A toy robot's right shin stands rigidly in its foot and needs an outside half, 100,000 a year, for indoor use with frequent falls. From the knee axis in the shin's middle plane (x back, y up, z outward, mm), the thigh brings a 7 mm stub that reaches in to z 9.5, a 9.2 mm collar behind it that ends at z 13.65, and a 29 mm disc with its inner face at z 21.7; a link 4 mm thick, with its outer face at z -5.5, pulls or pushes with up to 45 N on a 6 mm peg of the inside half at (-15, -11), which ends at z -2.5. Two 7 mm posts of the foot pass through at (-45, -101.5) and (-31.5, -101.5), a foot cover leaves a 43.2 mm round opening at (7, -71.5), and the inside half has seats for 2.6 mm screws at (-39.3, -63), (20.5, -40) and (-21.3, 1). Two 0.7 mm wires for the foot's motor come in from the thigh at (-5, 6), z 2, and leave downward into the foot at (5.5, -93), z 28.

The 45 N at the link's peg decides the inside of this half. A peg held only by the other half would be a cantilever, so a 9.1 mm sleeve reaches across the parting to 0.15 mm from the link and takes the peg's end in a 6.1 mm bore. An upright rib, 1.6 mm thick, joins the sleeve to a cross rib and leads the force into the shell.

The piece is ABS, injection moulded and drawn outward, with 2.8 mm walls on the shank and 2.2 mm on the narrow tongue, neck and ankle drum. The knee bore is 7.1 mm, only 0.1 mm over the stub, since play here lets the whole robot lean. A 30 mm recess takes the thigh's disc.

Below, a keel 12 mm thick over both halves has 7.2 mm holes for the foot's posts. The 43 mm ankle drum fills the cover's opening. Slots from the parting, in the tongue's top and the drum's underside, let the motor's two wires be laid in before the halves close. Three cored posts take the screws.

The part in FreeCAD (millimetres):

```python
"""Right shin outer. x runs back and y up from the floor, with the knee axis at (2, 124); z is 0 in the shin's middle plane.
shin() draws this half with z outward; the finished piece is its mirror image, so its outside faces -z."""

import math
import FreeCAD as App
import Part
from FreeCAD import Vector

WALL = 2.2
LEG_WALL = 2.8
THIN_WALL = 1.7
DRAFT = 1.0
RIB_DRAFT = 0.6
LEAN = 2.2
SEAM, PLAY = 0.1, 0.15  # rim to parting; running play a side
SNUG, PILOT_FLOOR, CORE_PIN = 0.1, 1.5, 11  # whole play of the pivots that keep the trunk upright; wall left over a pilot hole; its greatest depth in diameters
SPIGOT, FAR = 1.5, 60  # how far a boss enters its mate; a height beyond every shell
SCREW_LENGTH, SCREW_PILOT, SCREW_BOSS = 8, 2.1, 5.5
KNEE, ANKLE, BAR_OFFSET = (2, 124), (9, 52.5), (-15, -11)
SHIN_X = 50.5
KNEE_R, KNEE_FACE, KNEE_STUB, TONGUE_HALF = 14.5, 21.7, 7, 13.5
SHIN = [(58.5, -35.3, 41, -30.6, 30.6, 11, 17, 18, 18), (64, -34, 39.5, -29.7, 29.7, 11, 16, 18, 18), (88, -30, 30, -26.8, 26.8, 9, 13, 15, 16), (108, -29, 20.5, -25.2, 25.2, 8, 11, 11, 13),
        (116.5, -30.3, 17.5, -25.4, 25.4, 8, 10, 9, 11), (120, -28.5, 15, -23.5, 23.5, 7, 9, 8, 10)]
SHIN_NECK = [(44, -31.3, 36, -26.8, 26.8, 10, 15, 16, 16), (66, -31.3, 36, -26.8, 26.8, 10, 15, 16, 16)]
TONGUE = [(-24.3, 116, 0), (11.5, 116, 0), (11.5, 133, 7), (-22.8, 132, 3)]
ANKLE_R, ANKLE_FACE, INSTEP_BARREL = 21.5, 38, (-37.3, 61, 8.3, 11.3)  # barrel: x, y, radius, half width
KEEL, KEEL_HALF = [(-49.5, 16, 5), (-23.5, 16, 5), (-8, 52, 0), (-28, 52, 0), (-49.5, 28, 5)], 6
SHIN_SCREWS = [INSTEP_BARREL[:2], (22.5, 84, 20), (-19.3, 125)]
SHIN_RIBS = (74, 96)
BAR_X = 43
BAR_THICK = 4
BAR_PEG = 6
KEEL_POSTS = [(-43, 22.5), (-29.5, 22.5)]
KEEL_POST = 7


def sin(angle):
    return math.sin(math.radians(angle))


def cos(angle):
    return math.cos(math.radians(angle))


def tan(angle):
    return math.tan(math.radians(angle))


def polar(r, angle, centre=(0, 0)):
    return centre[0] + r * cos(angle), centre[1] + r * sin(angle)


def rect(x0, x1, y0, y1, r=0):
    return [(x0, y0, r), (x1, y0, r), (x1, y1, r), (x0, y1, r)]


def outline(points, inset=0.0, z=0.0):
    """A closed wire through corners (x, y, radius), moved inward by inset, at height z."""
    if sum(a[0] * b[1] - b[0] * a[1] for a, b in zip(points, points[1:] + points[:1])) < 0:
        points = points[::-1]
    spots, corners = [Vector(p[0], p[1], 0) for p in points], []
    for k, p in enumerate(spots):
        u, v = (p - spots[k - 1]).normalize(), (spots[(k + 1) % len(spots)] - p).normalize()
        bend = math.atan2(u.cross(v).z, u.dot(v))
        p = p + Vector(-u.y - v.y, u.x + v.x, 0) * (inset / (1 + u.dot(v)))
        r = max(points[k][2] - inset * math.copysign(1, bend), 0.2) if points[k][2] else 0
        run = r * math.tan(abs(bend) / 2)
        corner = [p - u * run, p + (v - u).normalize() * (r / math.cos(bend / 2) - r), p + v * run] if r else [p]
        corners.append([Vector(q.x, q.y, z) for q in corner])
    edges = []
    for corner, after in zip(corners, corners[1:] + corners[:1]):
        if len(corner) > 1:
            edges.append(Part.Arc(*corner).toShape())
        edges.append(Part.makeLine(corner[-1], after[0]))
    return Part.Wire(edges)


def stack(points, levels):
    """An outline carried through levels (z, inset)."""
    return Part.makeLoft([outline(points, inset, z) for z, inset in levels], True, True)


def pad(points, z0, z1, inset=0.0, draft=DRAFT, bevel=0.0):
    """An outline that holds at z0 and narrows toward z1 by the draft (widens, if that is negative)."""
    top = inset + abs(z1 - z0) * tan(draft)
    return stack(points, [(z0, inset), (z1 - math.copysign(bevel, z1 - z0), top), (z1, top + bevel)] if bevel else [(z0, inset), (z1, top)])


def rib(x0, x1, y0, y1, z=-4.0):
    """A rib from its free edge at z up into the wall."""
    return pad(rect(x0, x1, y0, y1), z, FAR, draft=-RIB_DRAFT)


def turned(profile, centre=(0, 0)):
    """A profile (radius, z, corner radius) revolved about an upright axis."""
    wire = outline([(*p, 0)[:3] for p in profile])
    wire.rotate(Vector(0, 0, 0), Vector(1, 0, 0), 90)
    solid = Part.Face(wire).revolve(Vector(0, 0, 0), Vector(0, 0, 1), 360)
    return solid.translated(Vector(centre[0], centre[1], 0))


def post(centre, d, z0, z1, draft=RIB_DRAFT):
    """A round of diameter d at z0 that narrows toward z1 (widens, if the draft is negative)."""
    return turned([(0, z0), (d / 2, z0), (d / 2 - abs(z1 - z0) * tan(draft), z1), (0, z1)], centre)


def hole(centre, d, z0, z1, lead=0.0, draft=0.0):
    """A plain bore, with a lead-in chamfer at z0."""
    mouth = [(d / 2 + lead, z0), (d / 2, z0 + math.copysign(lead, z1 - z0))] if lead else [(d / 2, z0)]
    return turned([(0, z0), *mouth, (d / 2 - abs(z1 - z0) * tan(draft), z1), (0, z1)], centre)


def pillar(centre, d, z):
    """A boss from its free end at z up into the wall."""
    return post(centre, d, z, FAR, -RIB_DRAFT)


def bisect(values, s):
    """How many of the rising values are not above s."""
    return sum(1 for v in values if v <= s)


def even(rows, count):
    """So many rows at even steps, on curves through the given rows that never overshoot them."""
    steps = [math.hypot(b[0] - a[0], max(abs(v - u) for u, v in zip(a[1:5], b[1:5]))) for a, b in zip(rows, rows[1:])]
    rates = [[(v - u) / h for u, v in zip(a, b)] for a, b, h in zip(rows, rows[1:], steps)]
    slopes = [rates[0], *([2 * p * q / (p + q) if p * q > 0 else 0 for p, q in zip(a, b)] for a, b in zip(rates, rates[1:])), rates[-1]]
    run, out = [0], []
    for h in steps:
        run.append(run[-1] + h)
    for s in (i * run[-1] / (count - 1) for i in range(count)):
        k = min(bisect(run, s), len(steps)) - 1
        t, h = (s - run[k]) / steps[k], steps[k]
        out.append([(1 + 2 * t) * (1 - t) ** 2 * a + t * (1 - t) ** 2 * h * p + t * t * (3 - 2 * t) * b + t * t * (t - 1) * h * q for a, b, p, q in zip(rows[k], rows[k + 1], slopes[k], slopes[k + 1])])
    return out


def shrunk(rows, wall, count):
    """The rows of the room that a wall of that thickness leaves."""
    fine = even(rows, 150)
    along = [r[0] for r in fine]

    def row(s):
        k = min(max(bisect(along, s), 1), len(fine) - 1)
        return [u + (v - u) * (s - along[k - 1]) / (along[k] - along[k - 1]) for u, v in zip(fine[k - 1], fine[k])]

    out, first, last = [], along[0] + wall, along[-1] - wall
    for s in (first + (last - first) * i / 80 for i in range(81)):
        near = [(row(s + wall * sin(a)), wall * cos(a)) for a in range(-80, 81, 8)]
        sides = [max(r[i] + d for r, d in near) if i % 2 else min(r[i] - d for r, d in near) for i in range(1, 5)]
        out.append([s, *sides, *(max(c - 0.6 * wall, 0.8) for c in row(s)[5:])])
    return even(out, count)


def half(rows, wall, ease):
    """One half of a sculpted link on +z, reaching a little past its parting; with a wall, the room inside it.
    ease makes the corners facets with edges of about that radius."""
    count, wires = min(6 + 2 * len(rows), 22), []
    foot = -4 if wall else -2
    for k, (y, x0, x1, z0, top, a0, b0, a1, b1) in enumerate(shrunk(rows, wall, count) if wall else even(rows, count)):
        fit = min(0.85 * (x1 - x0 - 2 * top * tan(LEAN)) / (a0 + a1), 1)
        a0, a1, b0, b1 = a0 * fit, a1 * fit, min(b0, 0.9 * top), min(b1, 0.9 * top)
        flat = [(x0, foot), (x0, top - b0), (x0 + a0, top), (x1 - a1, top), (x1, top - b1), (x1, foot)]
        flat = [Vector(x + z * tan(LEAN) * (1 if i < 3 else -1), 0, z) for i, (x, z) in enumerate(flat)]
        poles = [flat[0]]
        for a, b in zip(flat, flat[1:]):
            step = (b - a) * min(ease / (b - a).Length, 1 / 3)
            poles += [a + step, b - step, b]
        lean = tan(DRAFT) * (1 - 2 * k / (count - 1))
        poles = [Vector(p.x, y + p.z * lean, p.z) for p in poles]
        knots = list(range(len(poles) - 2))
        mults = [4] + [1] * (len(knots) - 2) + [4]
        curve = Part.BSplineCurve()
        curve.buildFromPolesMultsKnots(poles, mults, knots, False, 3)
        wires.append(Part.Wire([curve.toShape(), Part.makeLine(poles[-1], poles[0])]))
    return Part.makeLoft(wires, True, False, False, 8)


def bosses(spots):
    """The bosses of a row of screws: posts for their threads."""
    ribs = []
    for p in spots:
        for way in p[2:]:
            web = rib(0, 9, -0.5, 0.5, -9)
            web.rotate(Vector(0, 0, 0), Vector(0, 0, 1), way)
            web.translate(Vector(p[0], p[1], 0))
            ribs.append(web)
    return [pillar(p, SCREW_BOSS, -9) for p in spots] + ribs


def pilots(piece, spots, z):
    """Holes for threads, from their mouths right down to the wall, so that no solid post stands behind the skin."""
    holes = []
    for p in spots:
        tops = []
        for a in range(0, 360, 60):
            x, y = polar(SCREW_PILOT, a, p)
            line = Part.makeLine(Vector(x, y, z), Vector(x, y, FAR))
            tops.append(max(v.Z for v in piece.common(line).Vertexes))
        skin = min(tops)
        holes.append(hole(p, SCREW_PILOT + 0.06, z, min(max(skin - PILOT_FLOOR, z + SCREW_LENGTH - 1), z + CORE_PIN * SCREW_PILOT), 0.2, RIB_DRAFT))
    return holes


def fasten(piece, spots):
    """Finishes those bosses on the piece in hand: each post has a spigot that bears in its well's counterbore."""
    holes = pilots(piece, spots, -SPIGOT)
    return piece.fuse([post(p, SCREW_BOSS - 1, 0.7, -SPIGOT, 2) for p in spots]).cut(holes)


BAR_BOTTOM = (KNEE[0] + BAR_OFFSET[0], KNEE[1] + BAR_OFFSET[1])


def shin():
    x, y, r, wide = INSTEP_BARREL
    bar = BAR_X - SHIN_X

    room = half(SHIN, LEG_WALL, 6).fuse([half(SHIN_NECK, WALL, 6), pad(TONGUE, -4, TONGUE_HALF - WALL, WALL), pad(rect(-22.4, 9.8, 110, 121, 1), -4, TONGUE_HALF - WALL - 0.5)])
    room = room.fuse([turned([(0, -4), (ANKLE_R - WALL, -4), (ANKLE_R - WALL - 0.6, 29.5), (15, ANKLE_FACE - WALL), (0, ANKLE_FACE - WALL)], ANKLE), pad(KEEL, -4, KEEL_HALF - WALL, WALL)])
    room = room.fuse([post((x, y), 2 * (r - THIN_WALL), -4, wide - WALL, DRAFT), pad(rect(x, x + 10, y - 1, y + 4.5), -4, wide - WALL - 0.3)])
    room = room.cut([pillar(KNEE, 2 * KNEE_R + 1 + 2 * WALL, KNEE_FACE - 0.4 - WALL), pad(rect(KNEE[0] - 7, 13, KNEE[1] - 7, KNEE[1] + 2, 3), TONGUE_HALF - WALL - 0.2, FAR, draft=-RIB_DRAFT)])
    room = room.cut([*bosses(SHIN_SCREWS), pillar(BAR_BOTTOM, BAR_PEG + 3, bar + BAR_THICK / 2 + PLAY)])
    room = room.cut([rib(-45, 45, level, level + 1.5, 10) for level in SHIN_RIBS])
    room = room.cut(rib(BAR_BOTTOM[0] - 0.8, BAR_BOTTOM[0] + 0.8, SHIN_RIBS[1] + 0.5, BAR_BOTTOM[1] - BAR_PEG / 2 - 0.7, 10.5))  # it carries the bar's pull

    part = half(SHIN, 0, 6).fuse([half(SHIN_NECK, 0, 6), pad(TONGUE, -2, TONGUE_HALF, bevel=1.2), pad(KEEL, -2, KEEL_HALF)])
    part = part.fuse(turned([(0, -2), (ANKLE_R, -2), (ANKLE_R - 0.6, 31), (16.5, ANKLE_FACE, 1.5), (13, ANKLE_FACE), (12.5, ANKLE_FACE - 0.8), (11.3, ANKLE_FACE - 0.8), (10, ANKLE_FACE + 0.3), (0, ANKLE_FACE + 0.8)], ANKLE))
    part = part.fuse(turned([(0, -2), (r, -2), (r - 0.3, wide, 1.2), (0, wide)], (x, y)))
    part = part.cut([pillar(KNEE, 2 * KNEE_R + 1, KNEE_FACE - 0.4), pillar(KNEE, KNEE_STUB + 3, TONGUE_HALF)])
    part = part.cut(room)
    part = part.common(Part.makeBox(200, 200, 100, Vector(-100, -20, SEAM)))
    part = fasten(part, SHIN_SCREWS)
    part = part.cut([post(KNEE, KNEE_STUB + SNUG, 8, 17, 0), *(post(p, KEEL_POST + 0.2, 2, 8, 0) for p in KEEL_POSTS)])
    part = part.cut([pad(rect(-17.4, 0, 129.6, 136), -1, 10.2), pad(rect(ANKLE[0] - 4, ANKLE[0] + 1, 28, 36), -1, 29.2)])  # for the bar and the wires
    part = part.fuse(post(BAR_BOTTOM, BAR_PEG + 3.1, 1, bar + BAR_THICK / 2 + PLAY))
    part = part.cut(post(BAR_BOTTOM, BAR_PEG + 0.1, bar + BAR_THICK / 2, 22))
    return part.removeSplitter()


result = shin().mirror(Vector(0, 0, 0), Vector(0, 0, 1))
Part.show(result)
```
